Eight throwing blades ride on this disc in a shot blasting wheel, 200 mm across, that turns at 5,200 rpm and takes 20 N m. Heights are from the disc's underside. It sits on a hub with a 90 mm flange, a 46 mm pilot 5 mm high, and four M8 threads on a 74 mm circle. A centring plate, 99.9 mm across and 8 mm thick, with a 46 mm pilot 8 mm long beneath it for the disc's bore, lies flush in the top at 22 mm and locks the blades; its two 6 mm dowels enter the disc on the same circle, midway between screws. Each blade has a dovetail root 8 mm high, 19 mm wide at the foot with 60° flanks, is fitted from the middle, and pulls outward with 3.2 kN. A fixed collar, 96 to 109.2 mm in diameter, reaches 3 mm above the underside; shot of 1.5 mm gathers round it. Yearly need: 60.

Speed, blade pull and shot all act on this piece, so it is 42CrMo4, turned from a sawn disc, milled, hardened, and ground in its 46 mm bore. Spin alone stresses the rim by 7,850 × 54.5² = 23 MPa.

The dovetail slots are 20 mm wide at the foot. They open into the 100 mm pocket and end in a closed round, 86 mm from the axis. Blades slide outward against that end, which leaves 14 mm of solid rim. The pull needs no screws, and the centring plate stops the way back. The four hub screws are countersunk flush, so blades pass over them.

Underneath, a groove from 90 to 116 mm, 6 mm deep, clears the collar by 3 mm and leaves 8 mm of steel under the pocket. Eight slots, 10 mm wide, run from the groove to the rim between the blades and throw out shot that gathers there.

The part in build123d (millimetres):

```python
"""Wheel disc. Its underside lies at z = -85, and z points up toward the blades."""

from math import cos, radians, sin, tan
from build123d import *

PLATE = 10
HEAVY = 12
SINK = 2.24  # a countersink's diameter in thread diameters, ISO 10642
CLEAR = {4: 4.5, 5: 5.5, 6: 6.6, 8: 9, 10: 11, 12: 13.5, 20: 21}  # clearance holes, ISO 273


def step(point, length, angle):
    """The point that lies so far from another, at that angle."""
    return point[0] + length * cos(radians(angle)), point[1] + length * sin(radians(angle))


def ring(pcd, count, start=45):
    return [step((0, 0), pcd / 2, start + 360 * k / count) for k in range(count)]


def mirrored(half):
    """An outline that is symmetric about x = 0, from its right half."""
    return [*half, *[(-x, y) for x, y in reversed(half)]]


FLOOR_W = -100
ROOF_W = -10
ROOM_W = (FLOOR_W + HEAVY, ROOF_W - PLATE)
FLOOR_BORE = 110
WHEEL_D, WHEEL_W, POCKET_D, POCKET_W, BLADES = 200, (-85, -63), 100, -71, 8
DOVETAIL = 20
DOVETAIL_ANGLE = 60
SLOT_END = 76
WHEEL_HOLES, DRIVE_DOWELS = ring(74, 4, 22.5), ring(74, 2, 67.5)
HUB_SPIGOT = 46
HUB_FLANGE = (90, 12)
RUNNING_GAP = 3
WEAR_COLLAR_TOP = ROOM_W[0] + 6
EXPELLER = 10
DISC_GROOVE, DISC_GROOVE_W = (HUB_FLANGE[0], FLOOR_BORE + 2 * RUNNING_GAP), WEAR_COLLAR_TOP + RUNNING_GAP
DOWEL_PLAY = 0.2
WHEEL_SECTION = [(HUB_SPIGOT, WHEEL_W[0]), (WHEEL_D, WHEEL_W[0]), (WHEEL_D, WHEEL_W[1]), (POCKET_D, WHEEL_W[1]), (POCKET_D, POCKET_W), (HUB_SPIGOT, POCKET_W)]
LEAD_IN = 0.6  # on every outside corner of a turned piece


def broken(section, edge=LEAD_IN):
    """A half section as (radius, level), with a chamfer at each outside corner."""
    points, out = [Vector(d / 2, z) for d, z in section], []
    for before, here, after in zip(points[-1:] + points, points, points[1:] + points[:1]):
        a, b = (here - before).normalized(), (after - here).normalized()
        out += [here - a * edge, here + b * edge] if here.X > 0 and a.cross(b).Z > 0.99 else [here]
    return [(p.X, p.Y) for p in out]


def turn(points):
    """Feature: revolves a half section about z."""
    with BuildSketch(Plane.XZ) as half:
        Polygon(*points, align=None)
    revolve(half.sketch, Axis.Z)


def rod(start, way, diameter, length, mode=Mode.ADD):
    """Feature: a cylinder that runs from a point along a direction."""
    with Locations(Plane(start, z_dir=way)):
        Cylinder(diameter / 2, length, align=(Align.CENTER, Align.CENTER, Align.MIN), mode=mode)


def countersunk(start, way, thread, depth):
    """Feature: a clearance hole for an ISO 10642 head."""
    with Locations(Plane(start, z_dir=-Vector(way))):
        CounterSinkHole(CLEAR[thread] / 2, SINK * thread / 2, depth, 90)


def dovetail(play=0.0):
    """The room of one blade's root: open toward the middle of the wheel, round at its outer end."""
    low, high, foot = POCKET_W + play, WHEEL_W[1] + play, DOVETAIL / 2 - 1.5 * play
    neck = foot - (high - low) / tan(radians(DOVETAIL_ANGLE))
    with BuildPart() as root:
        with BuildSketch(Plane.YZ.offset(SLOT_END)):
            Polygon(*mirrored([(foot, low), (neck, high)]), align=None)
        extrude(amount=-35)
        with Locations((SLOT_END, 0, low)):
            Cone(foot, neck, high - low, align=(Align.CENTER, Align.CENTER, Align.MIN))
    return root.part


root = dovetail()
with BuildPart() as part:
    turn(broken(WHEEL_SECTION))
    with PolarLocations(0, BLADES):
        add(root, mode=Mode.SUBTRACT)
    with BuildSketch(Plane.XY.offset(WHEEL_W[0])):  # groove for the collar, and a slot between each two blades
        Circle(DISC_GROOVE[1] / 2)
        with PolarLocations(0, BLADES, 180 / BLADES):
            Rectangle(WHEEL_D, EXPELLER, align=(Align.MIN, Align.CENTER))
        Circle(DISC_GROOVE[0] / 2, mode=Mode.SUBTRACT)
    extrude(amount=DISC_GROOVE_W - WHEEL_W[0], mode=Mode.SUBTRACT)
    for x, y in WHEEL_HOLES:  # flush heads: the blades slide in over them
        countersunk((x, y, POCKET_W), (0, 0, -1), 8, POCKET_W - WHEEL_W[0])
    for x, y in DRIVE_DOWELS:
        rod((x, y, POCKET_W), (0, 0, -1), 6 + DOWEL_PLAY, POCKET_W - WHEEL_W[0], Mode.SUBTRACT)

result = part.part
```
